Design the front half of the case round a small gear drive worn over the foot. Datum: the crank's outer face on its axis; depths run rearward.

- The crank is a disc 79 mm across whose back lies at depth 3. Parts behind it sweep a radius of 25.5 mm.
- The case is carried by a plate 70 mm across, with its face at depth 11 and four M3 threads on a 31.5 mm radius at 45°, 135°, 225° and 315°.
- The rear cover meets it at depth 20. The outline there is a drum of 40 mm radius with flanks tapering by 14° to a floor 43.8 mm below the axis. The cover's tongue is 1.1 mm thick and 2 long, and goes inside.
- The drive's foot, 38 mm wide, leaves through the floor from depth 10 rearward and stands on a flat 44 mm below the axis, which reaches forward to depth 1.
- A set screw at depth 7.7 is tightened from below, before the drive is set on that flat.
- It keeps out lint and fingers, and carries no drive load. Wiped with disinfectant; 200 a year.

The shape is a shallow cup with bosses, so I mould it in ABS. Every opening faces the front or runs out to the seam, and the mould needs no slides. The walls are 2.4 mm, the front 2.1, and the sides taper by 1° from the seam.

The front face lies at depth 3.5, which leaves a 0.5 mm gap behind the crank against lint and fingers. The screws must not foul the crank, so their heads are countersunk. The 54 mm opening clears the sweeping parts by 1.5 mm.

Four bosses, 6.4 to 6.6 mm thick, stand on the plate and take the screws' clamping force. At the seam an outer lip 1.2 mm thick covers the cover's tongue with 0.1 mm of play.

One notch in the floor, at least 39 mm wide and open to the seam, does two jobs. The drive's foot passes through it, and because it starts at depth 5.6, the key reaches the set screw at 7.7.

The part in CadQuery (millimetres):

```python
"""Housing."""

from math import cos, radians, sin, tan
import cadquery as cq

CASE_R, CASE_FLANK, CASE_WALL, DRAFT, CASE_FLOOR = 40, 14, 2.4, 1, 43.8
CASE_FRONT, CASE_FRONT_WALL, CASE_SEAM, CASE_OPENING = 3.5, 2.1, 20, 54
LAP_L, LAP_T, CASE_FILLET = 2, 1.1, 0.8
HOUSING_SCREW_R, HOUSING_SCREW_ANGLES, BOSS_D = 31.5, (45, 135, 225, 315), 6.6
FRONT_PLATE_DEPTH = 11
FOOT_W = 38


def polar(r, angle):
    return r * cos(radians(angle)), r * sin(radians(angle))


def slope(angle):
    return tan(radians(angle))


def case_section(depth, inset):
    """The drum with its tapered foot, run on below the floor."""
    r, low = CASE_R - inset, -CASE_FLOOR - 5
    x, y = polar(r, -CASE_FLANK)
    foot = x - (y - low) * slope(CASE_FLANK)
    return (
        cq.Workplane("XY", origin=(0, 0, -depth))
        .moveTo(x, y)
        .threePointArc((0, r), (-x, y))
        .lineTo(-foot, low)
        .lineTo(foot, low)
        .close()
    )


def drum(start, end, inset):
    """The drum between two depths, drafted away from the seam."""
    sections = [case_section(depth, inset + abs(depth - CASE_SEAM) * slope(DRAFT)).val() for depth in (start, end)]
    return cq.Workplane(obj=cq.Solid.makeLoft(sections, True))


def under_floor(inset):
    """All that lies below the case's floor, which is drafted both ways from the seam."""
    y, reach = inset - CASE_FLOOR, 100
    return (
        cq.Workplane("YZ")
        .polyline([
            (y, -CASE_SEAM),
            (y + reach * slope(DRAFT), reach - CASE_SEAM),
            (-reach, reach - CASE_SEAM),
            (-reach, -reach - CASE_SEAM),
            (y + reach * slope(DRAFT), -reach - CASE_SEAM),
        ])
        .close()
        .extrude(reach, both=True)
    )


def floor_notch(depth):
    """The way for the gear bracket's foot, from the seam to that depth; the key for the crank's set screw goes in here too."""
    half = FOOT_W / 2 + 0.5
    past = CASE_SEAM + (CASE_SEAM - depth) / abs(CASE_SEAM - depth) * (LAP_L + 1)
    return (
        cq.Workplane("XZ")
        .workplane(offset=CASE_FLOOR - 2 * CASE_WALL)
        .polyline([(-half, -depth), (half, -depth), (half + 1, -past), (-half - 1, -past)])
        .close()
        .extrude(3 * CASE_WALL)
    )


def lap(inset):
    """The room inside the lap joint at the seam."""
    below = cq.Workplane("XY").box(3 * CASE_R, CASE_R, 3 * CASE_SEAM)
    return (
        case_section(CASE_SEAM, inset)
        .extrude(LAP_L)
        .cut(below.translate((0, -CASE_FLOOR + CASE_WALL + 0.5 - CASE_R / 2, 0)))
    )


HOUSING_SCREWS = [polar(HOUSING_SCREW_R, angle) for angle in HOUSING_SCREW_ANGLES]


def housing_outside():
    return drum(CASE_FRONT, CASE_SEAM, 0).faces(">Z").edges().fillet(1.2).cut(under_floor(0))


def housing_room():
    return (
        drum(CASE_FRONT + CASE_FRONT_WALL, CASE_SEAM + 1, CASE_WALL)
        .cut(under_floor(CASE_WALL))
        .faces(">Z")
        .edges("not <Y")
        .fillet(CASE_FILLET)
    )


inside = CASE_FRONT + CASE_FRONT_WALL


def screw_cones(bottom_r, top_r):
    """A cone at each housing screw, from the front plate up to the front wall."""
    cone = cq.Solid.makeCone(bottom_r, top_r, FRONT_PLATE_DEPTH - inside)
    return (
        cq.Workplane("XY", origin=(0, 0, -FRONT_PLATE_DEPTH))
        .pushPoints(HOUSING_SCREWS)
        .eachpoint(lambda loc: cone.moved(loc), True)
    )


housing = (
    housing_outside()
    .cut(housing_room())
    .cut(lap(CASE_WALL - LAP_T - 0.1))
    .cut(floor_notch(inside))
    .cut(cq.Workplane("XY").circle(CASE_OPENING / 2).extrude(-2 * CASE_SEAM))
    .union(screw_cones(BOSS_D / 2 - 0.1, BOSS_D / 2))
)
housing = (
    housing.edges("%CIRCLE")
    .filter(lambda e: abs(e.Center().z + inside) < 0.001 and e.radius() < BOSS_D)
    .fillet(CASE_FILLET)
)
housing = (
    housing.copyWorkplane(cq.Workplane("XY", origin=(0, 0, -CASE_FRONT)))
    .pushPoints(HOUSING_SCREWS)
    .cskHole(3.3, 6.9, 90)  # ISO 10642 M3
    .cut(screw_cones(3.5 / 2, 3.3 / 2))
)

result = housing
```
